Both sides of our robot's shoulder need closing, 1,200 covers a year, ideally with one part for left and right. The cheek it sits on is flat. Its outline is two rounds of 76 mm radius, 148 mm apart, joined by a waist 124 mm wide whose sides curve in at 90 mm radius.

Put the datum at the first round's centre, on the cheek face. M4 threads lie 68 mm to either side of the centre line at both rounds. On one side of the robot a belt drive runs under the cover: pulleys near both centres, standing 27 mm off the face. On the other side are cables and a small circuit board, standing no higher. Nothing may stand more than 45 mm off the face. It is used indoors, must keep out a 1 mm probe, and sees only knocks and hands.

It carries no load and is needed 1,200 times a year, so I mould it in ABS, coloured in the material and not painted. The outline follows the cheek and is symmetrical about its centre line, so one mould serves both sides.

The wall is 2.5 mm and the depth 32 mm. That leaves 29.5 mm inside, 2.5 mm over the pulleys, and stays well within the 45 mm allowed. The outer edge is rounded at 12 mm, which stiffens the rim of the broad face and spares the hands a sharp corner there. The screw wells break through this rounding, though, and would leave a sharp edge at their mouths, about 40° on the outer side. So the mouths are rounded too, at 0.5 mm.

The four screws sit at the bottom of wells, with only 2.5 mm of plastic under each head. Short screws then clamp the rim straight onto the cheek, and the heads stay out of the way. All walls have 1.2° of draft, and the wells 0.7°, so the part leaves the mould without slides.

CAD program (CadQuery, mm):

```python
"""Shoulder cover."""

import math
import cadquery as cq

DRAFT = 1.2  # degrees, on castings and mouldings
CLEAR = {3: 3.4, 4: 4.5, 5: 5.5, 6: 6.6, 8: 9, 12: 13.5}

SHOULDER_R, SHOULDER_SPAN, WAIST, WAIST_R = 76, 148, 62, 90
SHOULDER_OUTLINE = [
    (0, 0, SHOULDER_R),
    (SHOULDER_SPAN / 2, -WAIST - WAIST_R, -WAIST_R),
    (SHOULDER_SPAN, 0, SHOULDER_R),
    (SHOULDER_SPAN / 2, WAIST + WAIST_R, -WAIST_R),
]
SHOULDER_COVER_SPOTS = [(0, 68), (0, -68), (SHOULDER_SPAN, 68), (SHOULDER_SPAN, -68)]
SHOULDER_COVER_DEEP = 32
COVER_WALL = 2.5
COVER_EDGE = 12
MOUTH_EDGE = 0.5  # round on the mouths of the screw wells, which break through the cover's edge


def contour(rounds, inset=0):
    """For each round: where the outline meets it, its middle, and where it leaves it."""
    rounds = [(x, y, r - inset) for x, y, r in rounds]
    normals = [
        math.atan2(b[1] - a[1], b[0] - a[0]) - math.acos((a[2] - b[2]) / math.dist(a[:2], b[:2]))
        for a, b in zip(rounds, rounds[1:] + rounds[:1])
    ]
    arcs = []
    for (x, y, r), first, last in zip(rounds, normals[-1:] + normals[:-1], normals):
        turn = (last - first) % math.tau - (math.tau if r < 0 else 0)
        arcs.append([
            (x + r * math.cos(first + turn * f), y + r * math.sin(first + turn * f))
            for f in (0, 0.5, 1)
        ])
    return arcs


def outline(rounds, inset=0):
    """A closed wire of rounds joined by their tangents."""
    arcs = contour(rounds, inset)
    start, middle, end = arcs[0]
    sketch = cq.Workplane("XY").moveTo(*start).threePointArc(middle, end)
    for start, middle, end in arcs[1:]:
        sketch = sketch.lineTo(*start).threePointArc(middle, end)
    return sketch.close()


def prism(rounds, height, edge, inset=0):
    """An outline raised with draft, its far edge rounded."""
    return (
        outline(rounds, inset)
        .extrude(height, taper=DRAFT)
        .faces(">Z")
        .edges()
        .fillet(edge)
    )


def wells(spots, screw, floor, high, wall=0):
    """The wells in which a cover's screws sit or, with a wall, the bosses round them."""
    r = screw + 0.5 + wall
    low = floor - wall - 5 * bool(wall)
    well = (
        cq.Workplane("XZ")
        .polyline([(0, low), (r, low), (r + (high - low) * math.tan(math.radians(0.7)), high), (0, high)])
        .close()
        .revolve(360, (0, 0), (0, 1))
        .val()
    )
    return cq.Workplane("XY").pushPoints(spots).eachpoint(lambda loc: well.moved(loc), True)


def shoulder_cover_form(wall=0):
    body = prism(SHOULDER_OUTLINE, SHOULDER_COVER_DEEP - wall, COVER_EDGE - wall, wall)
    return body.cut(wells(SHOULDER_COVER_SPOTS, screw, COVER_WALL, SHOULDER_COVER_DEEP + 1, wall * 0.8))


wall = COVER_WALL
spots = SHOULDER_COVER_SPOTS
screw = 4


def at_mouth(edge):
    """Whether an edge lies round the mouth of a screw well."""
    c = edge.Center()
    return (
        c.z > SHOULDER_COVER_DEEP - COVER_EDGE
        and min(math.dist((c.x, c.y), spot) for spot in spots) < screw + 2
    )


screw_holes = cq.Workplane("XY").pushPoints(spots).circle(CLEAR[screw] / 2).extrude(wall)

result = (
    shoulder_cover_form()
    .edges()
    .filter(at_mouth)
    .fillet(MOUTH_EDGE)
    .cut(shoulder_cover_form(wall))
    .cut(screw_holes)
)
```
